At heel strike, a prosthetic foot lands on a spring fixed under its midfoot. This part is that spring.

All sizes run from the midpoint between two M6 screws (y = ±13 mm) on the flat joint face under the main spring.

- Nuts, bonded in from below: 120° cone, 16 mm across at 3.5 mm under the joint; 8.4 mm barrel.
- Proof load 2,490 N, ultimate 3,760 N, nearly square to the joint, 112 mm behind the screws and 20 mm below the joint.
- A rubber stop hangs above, lowest at 94 mm behind and 6.6 mm below the joint. The spring should move at least 5 mm before touching it.
- The floor passes 5.7 mm below the joint at the screws and rises forward at 12°. The front must stay above it.
- Shoe room: 65 mm wide, 140 mm behind, 20 mm ahead.
- Outdoor, wet; 1,000 a year. The first set checks fit only and comes from a plastics moulder without laminating equipment.

The spring bends most where it leaves the joint, 46.5 mm behind the screws. The lever there is 65 mm. With 57 x 4.8 mm of section, proof gives about 740 MPa and ultimate about 1,120 MPa. Carbon/epoxy, taken at 1,200 MPa, can carry that; a filled plastic cannot. The PPS-GF40 in the parts list is therefore for the injection-moulded fit set only, and the walking spring repeats its shape in laminate.

The top drops away from the joint in a rounded step and then follows a curve that leaves nearly 6 mm under the stop. Toward the rear the plate thins to about 4 mm, since the moment falls. In front, the sole rolls up on a 13 mm radius to clear the rising floor. The two holes are countersunk at 120° from the sole, so the nuts sit almost flush. The rim has 1° of draft.

The part in CadQuery (millimetres):

```python
"""Heel plate. x runs forward and z up from the top of the 6 mm main spring, so the joint face is at z = -6."""

from math import atan2, cos, radians, sin, tan
import cadquery as cq

WIDTH = 57
RIM_DRAFT = 1
KEEL_T = 6
MID_BOLT_Y = 13
HEEL_REAR, HEEL_FRONT = -124.5, 12.5
HEEL_REAR_R, HEEL_FRONT_R = 6, 9
HEEL_STEP, HEEL_COVE = -46.5, 1.4  # a rounded step rises to the joint face
HEEL_TOP = [(-130, -23.6), (-112, -22), (-96, -19.1), (-80, -14.7), (-63, -9.9), (HEEL_STEP, -7.1)]
HEEL_SOLE = [(-130, -28.2), (-112, -26.2), (-96, -23.3), (-79, -19.1), (-62, -14.6), (-45, -11.8), (-28, -10.7), (-5, -10.2), (6, -10)]
HEEL_NOSE_R, HEEL_NOSE_TURN = 13, 36  # the sole rolls up at the front to clear the rising floor
NUT_HEAD_D = 16
NUT_CONE = 120
NUT_HOLE_D = 8.5
NUT_SEAT = -9.5
MID_BOLTS = [(0, y) for y in (-MID_BOLT_Y, MID_BOLT_Y)]


def drill_point(d, angle):
    return d / 2 / tan(radians(angle / 2))


def nose_end():
    """Front end of the nose arc, which leaves the sole along its tangent."""
    tangent = cq.Edge.makeSpline([cq.Vector(x, z, 0) for x, z in HEEL_SOLE]).tangentAt(1)
    start = atan2(tangent.y, tangent.x)
    end = start + radians(HEEL_NOSE_TURN)
    x, z = HEEL_SOLE[-1]
    return x + HEEL_NOSE_R * (sin(end) - sin(start)), z + HEEL_NOSE_R * (cos(start) - cos(end))


def heel_side():
    """The heel plate from the side: sole with nose, and top with step and joint face."""
    nose = nose_end()
    return (
        cq.Workplane("XZ")
        .spline(HEEL_SOLE)
        .tangentArcPoint(nose, relative=False)
        .spline(HEEL_TOP)
        .tangentArcPoint((HEEL_STEP + HEEL_COVE, -KEEL_T), relative=False)
        .lineTo(nose[0], -KEEL_T)
        .lineTo(*nose)
        .moveTo(*HEEL_TOP[0])
        .lineTo(*HEEL_SOLE[0])
        .wire()
    )


def heel_outline():
    return (
        cq.Sketch()
        .rect(HEEL_FRONT - HEEL_REAR, WIDTH)
        .vertices("<X")
        .fillet(HEEL_REAR_R)
        .reset()
        .vertices(">X")
        .fillet(HEEL_FRONT_R)
        .reset()
    )


def heel_blank():
    rim = (
        cq.Workplane("XY", origin=((HEEL_REAR + HEEL_FRONT) / 2, 0, 1 - KEEL_T))
        .placeSketch(heel_outline())
        .extrude(-WIDTH, taper=RIM_DRAFT)
    )
    return heel_side().extrude(WIDTH, both=True).intersect(rim)


blank = heel_blank()
holes = cq.Workplane("XY").pushPoints(MID_BOLTS).circle(NUT_HOLE_D / 2).extrude(-WIDTH)
nut_cone = cq.Solid.makeCone(
    0,
    NUT_HEAD_D * 0.75,
    drill_point(1.5 * NUT_HEAD_D, NUT_CONE),
    pnt=cq.Vector(0, 0, NUT_SEAT + drill_point(NUT_HEAD_D, NUT_CONE)),
    dir=cq.Vector(0, 0, -1),
)
seats = cq.Workplane("XY").pushPoints(MID_BOLTS).eachpoint(lambda loc: nut_cone.moved(loc))

result = blank.cut(holes).cut(seats)
```
